A laser welding head is fed from behind by a fibre and hoses in one 22 mm sleeve. The sleeve must be gripped so that the fibre's plug never feels a pull. Datum: the head's underside, on the beam axis; y rearward, z up. The underside has three M4 threads at (−14, 38), (−14, 54) and (13, 46), and ends at y 65. A lens housing hangs below it as far as y 24. The sleeve's axis is at x 0, z 44. Its clamp spans y 162 to 188 and z 20 to 68, and is bolted to a face at x −28 by two M4 at y 175, z 27 and 61. Behind the head an optics barrel, x ±25 and z 19 to 69, reaches y 84, and the plug ends at y 146. Two M3 screw heads, 5.5 mm across, stand on the head's rear face at x ±26 and z 6, and reach y 68. The sleeve tugs with up to 50 N in any direction. It all rides on the robot's wrist, so keep it light. 300 a year.

The bracket has to join a level face under the head to an upright face beside the sleeve. One sheet with one bend does that: 4 mm aluminium 5052-H32, laser cut and bent at R6 inside. This alloy bends without cracking, and a milled angle would waste most of its block.

The foot starts at y 30, 6 mm clear of the lens housing, and is 43 mm wide at the screws. The upright web begins at y 70, just behind the head, and stands at x −28, 3 mm clear of the barrel. The screw head at x −26 reaches y 68, so a web and bend that began there would touch it; from y 70 they clear it by 2 mm. The web runs to y 190 and slopes up to z 70, so there is full height only where the clamp sits.

A 50 N pull downward at the clamp bends the foot most at its rear screw, 121 mm away: 50 × 121 / ((43 − 4.5) × 4² / 6) = 59 MPa, against a yield of about 190. Behind the head, the bend stiffens the sheet.

CAD program (OpenSCAD, mm):

```openscad
// Sleeve bracket. z counts from the robot's tool flange, 204 above the head's underside; x and y are the brief's.

$fn = 96;
eps = 0.01;

CLEARANCE_M4 = 4.5;

HEAD_BOTTOM = -204;
SLEEVE_BRACKET_SCREWS = [[-14, 38], [-14, 54], [13, 46]];
BEAM_Z = -160;
SLEEVE_T = 4;
SLEEVE_BEND = 6;
SLEEVE_WEB_X = -28;
SLEEVE_WEB_Y = [70, 190];  // web and bend start 2 behind the M3 screw head on the head's rear face
SLEEVE_BEND_AT = [SLEEVE_WEB_X + SLEEVE_BEND, HEAD_BOTTOM + SLEEVE_BEND];  // x and z of the bend's axis

// outlines: anticlockwise corners, each with its fillet radius
SLEEVE_FOOT = [
    [SLEEVE_BEND_AT[0], 30, 4],
    [21, 30, 4],
    [21, 80, 10],
    [-6, 130, 10],
    [-6, SLEEVE_WEB_Y[1], 4],
    [SLEEVE_BEND_AT[0], SLEEVE_WEB_Y[1], 0]
];
SLEEVE_WEB = [
    [SLEEVE_WEB_Y[0], SLEEVE_BEND_AT[1], 0],
    [SLEEVE_WEB_Y[1], SLEEVE_BEND_AT[1], 0],
    [SLEEVE_WEB_Y[1], BEAM_Z + 26, 4],
    [158, BEAM_Z + 26, 6],
    [SLEEVE_WEB_Y[0], -182, 4]
];
SLEEVE_CLAMP_SCREWS = [[175, BEAM_Z - 17], [175, BEAM_Z + 17]];

function xy(p) = [p[0], p[1]];
function unit(v) = v / norm(v);
function arc(r, start, sweep) =
    let (n = ceil($fn * abs(sweep) / 360))
    [for (i = [0:n]) r * [cos(start + sweep * i / n), sin(start + sweep * i / n)]];

// The points that round corner b between its neighbours a and c.
function fillet(a, b, c) =
    b[2] == 0 ? [xy(b)] :
    let (
        into = unit(xy(b) - xy(a)),
        out = unit(xy(c) - xy(b)),
        turn = cross(into, out),
        r = sign(turn) * b[2],
        centre = xy(b) + [-into[1] - out[1], into[0] + out[0]] * r / (1 + into * out)
    )
    [for (p = arc(r, atan2(-into[0], into[1]), atan2(turn, into * out))) centre + p];

module plate(corners) {
    n = len(corners);
    linear_extrude(SLEEVE_T)
        polygon([
            for (i = [0:n - 1])
                each fillet(corners[(i + n - 1) % n], corners[i], corners[(i + 1) % n])
        ]);
}

// Quarter bend; its ends reach eps into the foot and the web.
module bend() {
    outside = SLEEVE_BEND + SLEEVE_T;
    translate([SLEEVE_BEND_AT[0], SLEEVE_WEB_Y[1], SLEEVE_BEND_AT[1]])
        rotate([90, 0, 0])
            linear_extrude(SLEEVE_WEB_Y[1] - SLEEVE_WEB_Y[0])
                polygon(concat(
                    arc(outside, 180, 90),
                    [[eps, -outside], [eps, -SLEEVE_BEND]],
                    arc(SLEEVE_BEND, 270, -90),
                    [[-SLEEVE_BEND, eps], [-outside, eps]]
                ));
}

module screw_hole() {
    translate([0, 0, -eps])
        cylinder(d = CLEARANCE_M4, h = SLEEVE_T + 2 * eps);
}

module bracket() {
    bend();

    // foot
    translate([0, 0, HEAD_BOTTOM - SLEEVE_T])
        difference() {
            plate(SLEEVE_FOOT);
            for (p = SLEEVE_BRACKET_SCREWS)
                translate(p) screw_hole();
        }

    // web
    translate([SLEEVE_WEB_X - SLEEVE_T, 0, 0])
        rotate([90, 0, 90])
            difference() {
                plate(SLEEVE_WEB);
                for (p = SLEEVE_CLAMP_SCREWS)
                    translate(p) screw_hole();
            }
}

union() bracket();
```
